Front half of the housing of a hand-held marker, which the user grips; 400 a year. From the middle of the seam: x right, y back, z above the work.

The rear half meets it at y 0: 173 wide, z 87.5 to 207, with a lip 1.5 high inside the edge. Four hexagon standoffs from the chassis, with M3 studs 5 mm long, end at x ±73: at y −30 for z 104.5, at y −20 for z 190.

Inside, a holder sweeps x −52 to 62 and forward to y −40.5, and dips out through the floor. Above z 120 the moving parts reach only y −23.5, with a 3 mm thick harness in front.

On the seam sit a 22 mm socket (right side, z 142, 20.5 across flats) and a strap, 22 wide, through both sides near z 186, reaching forward to y −9. The front carries a 16 mm button at x −62, z 159 and a 3 mm lamp at z 182.

Keep within 55 mm of the seam. It gets knocked and oily.

A gripped, knocked housing with this many openings suits PC-ABS, moulded with a 2.5 mm wall. Oil can craze it where it stays strained, so the inserts are sunk in hot, which leaves little strain in the bosses. One mould a year's 400 can carry must be simple, so everything draws along y with 1° of draft. Socket hole, strap slots and floor opening all run out to the seam, and button and lamp face forward. No side cores are needed.

The depth follows the mechanism. The lower part is 46 mm deep with a slight bulge, which clears the holder; the upper part is only 34 mm, easier to grip, and still leaves 8 mm for the harness. A sloping step joins them.

The floor opening is 125 mm wide and 41.5 mm deep, 0.5 mm clear of the holder's sweep on the right and 1 mm in front. Four bosses, 7.5 mm across, meet the standoffs and take threaded inserts in 4 mm holes. They are cored further down against sink marks, but at the root their walls are still 2.2 mm thick, where 1.5 mm, 60% of the housing's wall, is the usual limit. Faint marks may show on the front; a grained mould face helps to hide them. Button and lamp have wells 1 mm deep: the button's bezel lies flush, but the lamp's tip stands 1.7 mm proud. A rebate takes the rear half's lip.

CAD program (CadQuery, mm):

```python
"""Large palm front shell."""

import math
import cadquery as cq

OVERTRAVEL = 1  # from the edge of the field to the stop
BUTTON_D = 16
LAMP_D = 3
PANEL_PLAY = 0.5
GAP = 3
CAP_TOP = 58
POST = (22, 20)
EXTENSION_H = 15
SHELL_T, DRAFT, SHELL_SIDE_R, SHELL_TOP_R, SHELL_FOOT_R, SHELL_STEP_R = 2.5, 1, 7, 16, 8, 9
BOSS_D = 7.5
BOSS_R = 0.8
INSERT_D = 4
LOW_SCREW_Z = 28.5
STANDOFFS = (30, 20)
STRAP_POST_D = 6.35
SEAM_LIP, SEAM_PLAY = 1.5, 0.1  # the rear half's lip lies in the front half's rebate
BUTTON_WELL, LAMP_WELL, WELL_DEEP = 20.5, 5, 1
Y_RACK_X = 21
PALM_SOCKET_Z = 66
PALM_SOCKET_D = 22
PALM_SOCKET_FLATS = 20.5
STRAP_T = 1.5
STRAP_Y = (-9, 13)

field, field_y = (80, 20), -19.5
holder_z = GAP + CAP_TOP + EXTENSION_H
width, shell_z = 173, (87.5, 207)
upper, lower, bulge = 34, 46, 3
step = (131, 145)
leg_x, high_screw_z = 73, 114
button, lamp = (-62, 159), (-62, 182)
reach = (field[0] / 2 + OVERTRAVEL, field[1] / 2 + OVERTRAVEL)
strap_z = holder_z + high_screw_z - (STRAP_POST_D + STRAP_T) / 2
slope = math.tan(math.radians(DRAFT))
FRONT = cq.Vector(0, -1, 0)


def shell_form(inset):
    """The solid form of the front half, less inset all round; it runs 2 past the seam."""
    half, low, top = width / 2 - inset, shell_z[0] + inset, shell_z[1] - inset
    deep, far = upper - inset, 60
    side_x = width / 2 + 5

    # the bulged lower front, under a sloping step
    r = (width / 2) ** 2 / (2 * bulge)
    side_y = r - lower - math.sqrt((r - inset) ** 2 - side_x**2)
    rise = (step[1] - step[0]) / (lower - upper)
    start = step[1] - inset * math.hypot(1, rise)
    above = (
        cq.Workplane("YZ")
        .polyline([(5 - upper, start + 5 * rise), (-far, start - (far - upper) * rise), (-far, top + 9), (5, top + 9), (5, start + 5 * rise)])
        .close()
        .extrude(width, both=True)
    )
    belly = (
        cq.Workplane("XY", origin=(0, 0, low - 5))
        .moveTo(-side_x, 0)
        .lineTo(-side_x, side_y)
        .threePointArc((0, inset - lower), (side_x, side_y))
        .lineTo(side_x, 0)
        .close()
        .extrude(top - low)
        .cut(above)
    )

    # the draft of top, bottom and sides
    ends = (2, -far)
    heights = (
        cq.Workplane("YZ")
        .polyline([(y, low - slope * y) for y in ends] + [(y, top + slope * y) for y in reversed(ends)])
        .close()
        .extrude(width, both=True)
    )
    widths = (
        cq.Workplane("XY")
        .polyline([(half + slope * y, y) for y in ends] + [(-half - slope * y, y) for y in reversed(ends)])
        .close()
        .extrude(2 * top, both=True)
    )
    form = (
        cq.Workplane("XY", origin=(0, -deep, low - 5))
        .box(2 * side_x, deep + 2, top - low + 10, centered=(True, False, False))
        .union(belly)
        .intersect(heights)
        .intersect(widths)
    )

    def across():
        return form.edges().filter(lambda e: e.BoundingBox().xlen > half and e.Center().y < -10)

    points = [e.Center() for e in across().sort(lambda e: e.Center().z).vals()]
    radii = [SHELL_FOOT_R - inset, SHELL_STEP_R - inset, SHELL_STEP_R + inset, SHELL_TOP_R - inset]
    for point, radius in zip(points, radii):
        form = across().sort(lambda e: (e.Center() - point).Length)[0].fillet(radius)
    return form.faces("<X or >X").edges().filter(lambda e: e.Center().y < 0).fillet(SHELL_SIDE_R - inset)


def seam_rebate():
    """The front half's rebate: over the top, and on each side lower than the socket."""
    low, top = shell_z
    deep = SEAM_LIP + 2 * SEAM_PLAY

    def block(inset):
        return (
            cq.Workplane("XZ", origin=(0, 0, (low + top) / 2))
            .rect(width - 2 * inset, top - low - 2 * inset)
            .extrude(deep)
            .edges("|Y")
            .fillet(SHELL_SIDE_R - inset)
        )

    ring = block(SHELL_T / 2).cut(block(SHELL_T + 4 * SEAM_PLAY))
    for z0, z1 in ((0, low + SHELL_SIDE_R + 1), (holder_z + PALM_SOCKET_Z - 16, strap_z + 5)):
        ring = ring.cut(
            cq.Workplane("XZ", origin=(0, 0, (z0 + z1) / 2)).rect(2 * width, z1 - z0 - 6 * SEAM_PLAY).extrude(deep)
        )
    return ring


def shell_half():
    """The wall of the front half, with the notches that it has at the seam."""
    shell = (
        shell_form(0)
        .cut(cq.Workplane("XY").box(2 * width, 5, 300, centered=(True, False, False)))
        .cut(shell_form(SHELL_T))
        .cut(seam_rebate())
    )

    x, deep = reach[0] + Y_RACK_X + 0.5, POST[1] / 2 + 1 + reach[1] - field_y
    mouth = (
        cq.Workplane("XY", origin=(0, 0, shell_z[0] - 1))
        .polyline([(x + slope * deep, 1), (x, -deep), (-x, -deep), (-x - slope * deep, 1)])
        .close()
        .extrude(9)
        .edges("|Z")
        .edges("<Y")
        .fillet(1)
    )
    shell = shell.cut(mouth)

    low, high, end = strap_z - STRAP_T / 2 - 0.2, strap_z + 1.5 * STRAP_T + 0.4, STRAP_Y[0] - 0.3
    for x in (2 - width / 2, width / 2 - 2):  # the strap's slots
        shell = shell.cut(
            cq.Workplane("YZ", origin=(x, 0, 0))
            .polyline([(1, low - 0.3), (end, low), (end, high), (1, high + 0.3)])
            .close()
            .extrude(3, both=True)
        )

    # its flats keep the socket from turning
    socket = (
        cq.Sketch()
        .circle((PALM_SOCKET_D + PANEL_PLAY) / 2)
        .rect(2 * PALM_SOCKET_D, PALM_SOCKET_FLATS + 0.3, mode="i")
    )
    return shell.cut(
        cq.Workplane("YZ", origin=(width / 2 + 1, 0, holder_z + PALM_SOCKET_Z)).placeSketch(socket).extrude(-5)
    )


# x, z, standoff and the outer face's depth at each screw
low_floor = lower - bulge * (2 * leg_x / width) ** 2
shell_screws = [
    (x, holder_z + z, y, floor)
    for z, y, floor in ((LOW_SCREW_Z, STANDOFFS[0], low_floor), (high_screw_z, STANDOFFS[1], upper))
    for x in (-leg_x, leg_x)
]

shell = shell_half()

# bosses
core = shell_form(SHELL_T / 2)
for x, z, y, floor in shell_screws:
    boss = cq.Solid.makeCone(BOSS_D / 2, BOSS_D / 2 + 0.3, 20, cq.Vector(x, -y, z), FRONT)
    shell = shell.union(core.intersect(cq.Workplane(obj=boss)))

# the edges where the four bosses meet the wall
shell = (
    shell.faces("%CONE")
    .edges("not %LINE")
    .filter(lambda e: all(abs(e.Center().y + y) > 0.01 for y in STANDOFFS))
    .fillet(BOSS_R)
)

for x, z, y, floor in shell_screws:
    shell = shell.cut(cq.Workplane("XZ", origin=(x, -y, z)).circle(INSERT_D / 2).extrude(5.2))
    tip = cq.Solid.makeCone(
        INSERT_D / 2 - 0.1, INSERT_D / 2 - 0.3, floor - SHELL_T - y + 0.2, cq.Vector(x, -y, z), FRONT
    )
    shell = shell.cut(cq.Workplane(obj=tip))

# button and lamp, with the wells round them
for (x, z), d, floor, mouth in (
    (button, BUTTON_D + PANEL_PLAY, BUTTON_WELL - 1, BUTTON_WELL),
    (lamp, LAMP_D, LAMP_D + 0.4, LAMP_WELL),
):
    shell = shell.cut(cq.Workplane("XZ", origin=(x, -upper, z)).circle(d / 2).extrude(-SHELL_T))
    well = cq.Solid.makeCone(floor / 2, mouth / 2, WELL_DEEP, cq.Vector(x, WELL_DEEP - upper, z), FRONT)
    shell = shell.cut(cq.Workplane(obj=well))

result = shell
```
